- Closes the top of a wire cage over an underwater acoustic transducer, so that ropes and hands cannot drop onto it.
- Six upright stainless wires, 3 mm in diameter, stand on a 26 mm radius at 60° spacing. They end 84 mm above the cage's base.
- The part is welded to all six and must hold their spacing while that is done.
- The transducer is 42 mm in diameter and ends 21 mm above the base; sound must pass upward.
- Load: 100 N from a hand, down or sideways.
- Seawater, 12 a year.

Sound needs openings and a hand needs bars, so this is a spoked wheel and not a disc. It is laser cut from 3 mm sheet in 316, the same family as the wires, which suits welding. Coating follows once the cage is complete.

The rim is 52 mm outside and 3.5 mm wide. Six half-round notches in its edge, cut for 3.1 mm, take the wires on their 26 mm radius. The wires are laid in from outside at their right spacing, and the welds stay in reach. About 1.95 mm of rim is left behind each notch.

Three bars, 3 mm wide, cross at the middle and make six spokes. Each spoke points at a wire, so a push on the centre goes straight into the uprights. About 57% of the circle stays open.

The model, in CadQuery:

```python
"""Guard top. z = 0 is its underside, 81 mm above the cage's base, so that its top is level with the wires' ends."""

import cadquery as cq

GUARD_R = 26
GUARD_WIRE = 3
GUARD_BARS = 6
GUARD_T = 3
GUARD_HOOP_W = 3.5
GUARD_SEAT = 3.1


def guard_ring(spokes):
    ring = cq.Workplane("XY").circle(GUARD_R).circle(GUARD_R - GUARD_HOOP_W).extrude(GUARD_T)
    spoke = cq.Workplane("XY").box(
        2 * GUARD_R - GUARD_HOOP_W, GUARD_WIRE, GUARD_T, centered=(True, True, False)
    )
    for k in range(spokes):
        ring = ring.union(spoke.rotate((0, 0, 0), (0, 0, 1), k * 360 / GUARD_BARS))
    seats = (
        cq.Workplane("XY")
        .polarArray(GUARD_R, 0, 360, GUARD_BARS)
        .circle(GUARD_SEAT / 2)
        .extrude(GUARD_T)
    )
    return ring.cut(seats)


result = guard_ring(GUARD_BARS // 2)
```
